Please design the back and top of a hand pipette's handle, with a hook over the index finger that carries the instrument. Heights run from the handle's lower end, depths from the plunger's axis.

- **Front shell:** PP, about 25 mm wide, its face 12 mm in front of the axis. In side view the seam runs 11 mm behind the axis up to 53.5 mm, then curves forward to cross the front at 75.5 mm.
- **Mechanism:** goes in from the top. Its frame is 19 mm across, with a 20.4 mm collar at 63 to 66 mm. A push bar slides behind it, out to 16.2 mm from the axis.
- **Top cover:** domed. Its 1.7 mm tapping screw stands 15.5 mm in front of the axis, on a seat at 97 mm.
- **Load:** the thumb's 40 N plus 2.4 N of weight, taken by the finger.
- **Room:** 45 mm in front of the axis.

It is steamed at 121 °C and wiped with ethanol. We build 4,000 a year.

One piece has to form the handle's back, the finger hook and the seat for the cover. That is a curved, hollow shape, so it is injection moulded. PP bears the steam and ethanol, and it welds to the PP front shell.

The outside parts into left and right halves. A single core draws out of the top, where the mechanism later goes in. The oval bore therefore widens upward. Where it closes, at the seam's front edge, it is 20.7 mm wide and passes the frame's collar with 0.15 mm a side. The walls round it are about 2 mm.

The same core hollows the hook. Left solid, the hook would be a lump some 25 mm wide that cools slowly and sinks.

Inside the hollow stands a boss for the cover's screw, 3.6 mm across at its top with a 1.36 mm pilot hole. A thin rib ties it to the front wall.

At the top of the seam a lip 0.8 mm thick reaches 1.5 mm under the front shell's edge and lines the two up for welding.

CAD program (CadQuery, mm):

```python
"""Hook shell. X runs up the plunger's axis, with the handle's lower end at x = 111, so a height in the brief is x - 111; +Z is the front."""

import math
import cadquery as cq

SHORT_SCREW_L = 6
PILOT_D = 1.36
SHELL_X = 111
HANDLE = [(SHELL_X, -18.3, SHELL_X, 11.5, 11.7), (124, -18.7, 124, 11.9, 12.1), (137, -18.9, 137, 12, 12.3), (150, -19, 150, 12, 12.4),
          (163, -19, 163, 12, 12.4), (177, -18.9, 175, 12, 12.4), (191, -18.6, 186.5, 12.2, 12.4), (205, -18, 196.5, 13.7, 12.4),
          (218, -13, 202.5, 18.3, 12.6), (226, 0, 205, 24.5, 12.8), (229, 15, 204.3, 30, 12.8), (227, 30, 201.5, 35, 12.5),
          (221, 43, 198.5, 39.5, 12), (213, 55, 197, 45, 11.5)]
CROWN_AT, CROWN_R, CROWN_H, CROWN_TILT = (188, 0, 8.5), 33, 21.8, 17
COVER_T, COVER_SCREW_X, COVER_SCREW_Z, COVER_SEAT = 1.6, 209.4, 15.5, 208  # a screwed cover closes the hollow hook
BORE_R, BORE_BACK = 9.7, -6.5
HOOK_POCKET = [(191, 0, 8.5), (198, 3.3, 8.7), (203.5, 8, 8.8), (207, 13, 8.9), (211, 17, 9), (225, 18, 9.2)]  # x, centre z, radius
SEAM_X, SEAM_Z, LAP = 186.5, -11, 1.5


def oval(*sections):
    """A ruled body through slot shapes (x, back centre z, front centre z, radius)."""
    wires = [
        cq.Workplane("YZ", origin=(x, 0, (back + front) / 2))
        .slot2D(front - back + 2 * radius, 2 * radius, 90)
        .val()
        for x, back, front, radius in sections
    ]
    return cq.Workplane(obj=cq.Solid.makeLoft(wires, True))


def handle_body():
    """The grip and its hook: full oval sections that fan out round the finger."""
    turns = [(-math.cos(math.pi * k / 16), round(math.sin(math.pi * k / 16), 9)) for k in range(17)]
    grid = []
    for xb, zb, xf, zf, half in HANDLE:
        row = []
        for c, s in turns:
            k = 1 / (abs(c) ** 2.5 + s ** 2.5) ** 0.4
            row.append(cq.Vector((xb + xf) / 2 + (xf - xb) * c / 2 * k, half * s * k, (zb + zf) / 2 + (zf - zb) * c / 2 * k))
        grid.append(row)
    side = cq.Face.makeSplineApprox(grid, tol=0.001)
    sides = [side, side.mirror("XZ")]
    ends = cq.Wire.combine([edge for face in sides for edge in face.Edges() if abs(edge.Center().y) > 1])
    shell = cq.Shell.makeShell(sides + [cq.Face.makeFromWires(end) for end in ends])
    return cq.Workplane(obj=cq.Solid.makeSolid(shell).fix())


def crown(inset=0):
    """All that lies under the handle's domed top."""
    dome = (
        cq.Workplane("XY")
        .ellipseArc(CROWN_H - inset, CROWN_R - inset, 180, 360, startAtCurrent=False)
        .close()
        .revolve(360, (0, 0, 0), (1, 0, 0))
        .rotate((0, 0, 0), (1, 0, 0), 170)
        .rotate((0, 0, 0), (0, 1, 0), CROWN_TILT)
        .translate(CROWN_AT)
    )
    return dome.union(cq.Workplane("XY").box(100, 40, 50).translate((SEAM_X - 1 - 50, 0, 0)))


def bore(grow=0, start=SHELL_X - 1):
    return oval(*((x, BORE_BACK, 0, BORE_R + 0.009 * (x - SHELL_X) + grow) for x in (start, HOOK_POCKET[-1][0])))


def hook_pocket():
    """The hollow of the hook, round the boss for the cover's screw."""
    boss = (
        cq.Workplane("XY", origin=(0, 0, COVER_SCREW_Z))
        .polyline([(COVER_SEAT - 10, 0), (COVER_SEAT - 10, 1.95), (COVER_SEAT, 1.8), (COVER_SEAT, 0)])
        .close()
        .revolve(360, (0, 0, 0), (1, 0, 0))
    )
    rib = oval(*((x, COVER_SCREW_Z, COVER_SCREW_Z + 10, radius) for x, radius in ((COVER_SEAT - 10, 0.7), (COVER_SEAT, 0.55))))
    pilot = (
        cq.Workplane("YZ", origin=(COVER_SCREW_X, 0, COVER_SCREW_Z))
        .circle(PILOT_D / 2)
        .extrude(-SHORT_SCREW_L - 0.5)
    )
    pocket = oval(*((x, -3, front, radius) for x, front, radius in HOOK_POCKET))
    return pocket.cut(boss).cut(rib).union(pilot)


def grip_side(inset=0):
    """All that lies on the grip's side of the seam, right across the handle."""
    return (
        cq.Workplane("XZ", origin=(0, 30, 0))
        .spline(
            [(SEAM_X - inset, 6), (SEAM_X - 6 - inset, SEAM_Z + 3.2 + inset), (SEAM_X - 22, SEAM_Z + inset)],
            tangents=[(0, -1), (-1, 0)],
        )
        .lineTo(SHELL_X - 10, SEAM_Z + inset)
        .lineTo(SHELL_X - 10, 20)
        .lineTo(SEAM_X - inset, 20)
        .close()
        .extrude(60)
    )


def lap():
    """The lip by which the hook shell reaches under the grip's top edge."""
    return bore(0.8, SEAM_X - 6).cut(grip_side(LAP))


def hook_outside():
    return handle_body().intersect(crown(COVER_T)).cut(grip_side().cut(lap()))


result = hook_outside().cut(bore()).cut(hook_pocket())
```
